- Keeps a thermal fuse pressed into its bed on a grill plate, so that it follows the plate's temperature.
- Datum: top of a cast boss, about 6 mm across, with an M3 tapped hole at its centre.
- Fuse: sleeved cylinder, 5 mm diameter and 16 mm long. Its axis is 12 mm from the screw, square to the line from the screw; its top stands 0.35 mm above the boss.
- It must not creep out of its bed away from the screw.
- Room: beyond the fuse, the casting is 5.4 mm below the boss top.
- Up to about 240 °C, for the life of the grill.
- 600,000 a year.

Steady pressure at 240 °C asks for a metal spring, so I use 301 spring stainless strip, 0.4 mm thick and 9 mm wide, stamped and bent in a progressive die.

The blade is flat. Screwed to the boss, it is lifted 0.35 mm by the fuse. With about 9 mm free between boss and fuse, stiffness is 3 × 193,000 × 0.048/9³ = 38 N/mm, so it presses with roughly 13 N. The bending stress is about 500 MPa, which hard-rolled 301 takes elastically.

Past the fuse the strip turns down through a 2.5 mm inner radius and ends 5 mm below the boss top, just clear of the casting. This hook stands 1 mm beyond the fuse and stops it from creeping out. A tail of 4.5 mm behind the screw gives the head a full seat, and the corners are rounded.

The model, in CadQuery:

```python
"""Fuse clip."""

import cadquery as cq

M3_HOLE = 3.4
FUSE_X = 178
FUSE_D = 5
CLIP_X = 166
CLIP_T, CLIP_W, CLIP_R, CLIP_TAIL, CLIP_DROP = 0.4, 9, 2.5, 4.5, 5
CLIP_REACH = FUSE_X - CLIP_X + FUSE_D / 2 + 1


def make_fuse_clip():
    """Presses the thermal fuse into its bed"""
    knee = CLIP_REACH - CLIP_R
    clip = (
        cq.Workplane("XZ")
        .moveTo(-CLIP_TAIL, 0)
        .lineTo(knee, 0)
        .tangentArcPoint((CLIP_REACH, -CLIP_R), relative=False)
        .lineTo(CLIP_REACH, -CLIP_DROP)
        .lineTo(CLIP_REACH + CLIP_T, -CLIP_DROP)
        .lineTo(CLIP_REACH + CLIP_T, -CLIP_R)
        .tangentArcPoint((knee, CLIP_T), relative=False)
        .lineTo(-CLIP_TAIL, CLIP_T)
        .close()
        .extrude(CLIP_W / 2, both=True)
    )
    clip = clip.edges("|Z and <X").fillet(1)
    clip = clip.edges("|X and <Z").fillet(1)
    return clip.cut(cq.Workplane("XY").circle(M3_HOLE / 2).extrude(2, both=True))


result = make_fuse_clip()
```
